On a steering knuckle, this part joins three things: the hub tube, 28 mm in diameter, on the steering axis; the wheel's upright carrier plate, whose face is 40 mm outboard of that axis; and the tie rod. The rod's ball is centred 45 mm behind the axis. It is bolted with M6 through a 16 mm spacer, whose lower face rests on this part 19 mm below the ball's centre. When a wheel hits something at full lock, the servo's clutch slips only at 2.9 kN in the rod, which acts with 2.2 kN crosswise to the lever and 1.9 kN along it. Nothing may bend before that. A fork's back wall stands 35 mm inboard of the axis while the knuckle turns 26° each way. Left and right knuckles together need 600 a year, used in mud and rain.

The ball sits well above the plate, so the rod both twists the lever and bends it flatwise. With 8 mm thickness the force acts 23 mm above the middle plane: 2.2 kN × 23 mm = 51 N m of twist, and 1.9 kN × 23 mm = 44 N m of bending. Beside the spacer the lever is about 25 mm wide, and the combined stress there is some 260 MPa. At 6 mm it would be over 400, above the 355 of S355. So I take 8 mm S355.

One flat plate does all three jobs. It is laser cut and welded to tube and carrier. Toward the wheel it is 48 mm wide and ends square at 40 mm. Round the 28.2 mm tube hole it reaches 21 mm inboard with rounded corners, which turn clear of the fork's back. The lever widens from its 20 mm tip toward the hub.

The ball's 6.2 mm hole is drilled, for a closer fit than a laser leaves in 8 mm plate. The plate is flat, so turned over it serves the other side.

The part in CadQuery (millimetres):

```python
"""Knuckle arm. The upper plate with the steering arm; turned over, it serves the other side."""

import cadquery as cq

FRONT_TRACK = 692
KINGPIN_Y = 240
TUBE_D = 28
ARM_R = 45
ARM_TIP_R = 10
BALL_BOLT_HOLE = 6.2
KNUCKLE_W = 48
KNUCKLE_ARM_T = 8  # the servo's clutch slips before the steering arm yields
KNUCKLE_HUB_R = 21
AXLE_SEAT = 58
CARRIER_T = 8
CARRIER_Y = FRONT_TRACK / 2 - AXLE_SEAT - CARRIER_T - KINGPIN_Y  # from the kingpin to the plate's inner face

x, hub = KNUCKLE_W / 2, KNUCKLE_HUB_R
corners = [(x, CARRIER_Y), (-x, CARRIER_Y), (-x, ARM_TIP_R + 2, 8), (-ARM_R - ARM_TIP_R, ARM_TIP_R, 9), (-ARM_R - ARM_TIP_R, -ARM_TIP_R, 9), (-6, -hub, 20), (x, -hub, 20)]

arm = cq.Workplane("XY").polyline([c[:2] for c in corners]).close().extrude(KNUCKLE_ARM_T / 2, both=True)
for cx, cy, radius in corners[2:]:
    arm = arm.edges("|Z").edges(cq.selectors.NearestToPointSelector((cx, cy, 0))).fillet(radius)

result = (
    arm.faces(">Z")
    .workplane(origin=(0, 0, 0))
    .hole(TUBE_D + 0.2)
    .pushPoints([(-ARM_R, 0)])
    .hole(BALL_BOLT_HOLE)
)
```
